A pallet truck's battery stands in a steel box between the forks and the lift; this part is what it stands on. Measure from the centreline and forward from the box's inner rear face.

- Box inside: 744 mm wide, rear corners of 12 mm radius.
- Battery: 65 kg, 500 mm wide, standing from 4 to 152 forward, held by four M8 x 14 screws through a 4 mm foot, at 262 each side, 33 and 123 forward.
- Four upright fork ribs, 8 mm thick, meet the underside at 121 and 255 each side. They run forward to 162.
- An upright cross member, 10 mm thick, stands on top along the front edge, its front face 164 forward. The ribs pull it down with about 11 kN each, through this part.
- It must be welded in with the frame.
- One a truck, 300 a year.

A flat S355 plate can be welded to the ribs below, the cross member above and the box on three sides, and so ties them all together. It is laser cut to 744 x 164 mm. The rear corners have a 14 mm radius, to stay clear of the 12 mm bend inside the box.

The battery's weight alone would need far less than 10 mm. The thickness gives the M8 screws, which reach 10 mm past the battery's foot, a full thread of 1.25 diameters without nuts that nobody could reach from below. It also gives sound fillet welds where each rib passes on its 11 kN, and makes a stiff lower flange for the cross member.

The battery's foot fixes the four M8 holes, and they overlap the outer ribs by 1 mm, so fillets there would run into the threads. The ribs' designer is therefore asked for a notch in the outer ribs' top edge under each hole, 30 mm long and 8 mm deep, where the welds stop. Ahead of the front notch, 24 mm of rib remain; welded on both sides with a 4 mm throat, they pass on the 11 kN at 57 MPa.

The cross member is flush with the floor's front edge, and the battery stands 2 mm behind it, so a fillet has room on neither side. The member's designer is therefore asked for a 7 mm bevel along its lower front edge, and it is welded there from the front. The floor's rear edge, 4 mm from the battery, is welded from below, where the box is open. As drawn, the ribs still lack their notches and the member its bevel; both must be there before the floor is welded in.

The model, in OpenSCAD:

```openscad
// Box floor. x = 0 is the centreline, y = 342 the box's inner rear face, and forward is -y; z = 0 is the underside.

$fn = 96;

FRAME_T = 8;
WALL_R = 12;
BOX_X = 380;
HEEL_Y = 350;
BOX_IN = HEEL_Y - FRAME_T;
FLOOR_Y = 178;
FLOOR_T = 10;
BATTERY_Y = 264;
BATTERY_FOOT = 262;
BATTERY_SCREWS = [for (x = [-BATTERY_FOOT, BATTERY_FOOT], v = [-45, 45]) [x, BATTERY_Y + v]];
eps = 0.01;

module drill(spots, d, start, end) {
    for (at = spots)
        translate([at[0], at[1], start - eps])
            cylinder(d = d, h = end - start + 2 * eps);
}

module floor_outline() {
    half = BOX_X - FRAME_T;
    r = WALL_R + 2;
    hull() {
        translate([-half, FLOOR_Y])
            square([2 * half, BOX_IN - r - FLOOR_Y]);
        for (side = [-1, 1])
            translate([side * (half - r), BOX_IN - r])
                circle(r);
    }
}

difference() {
    linear_extrude(FLOOR_T)
        floor_outline();
    drill(BATTERY_SCREWS, 8, 0, FLOOR_T);  // M8; the outer ribs need a notch under each
}
```
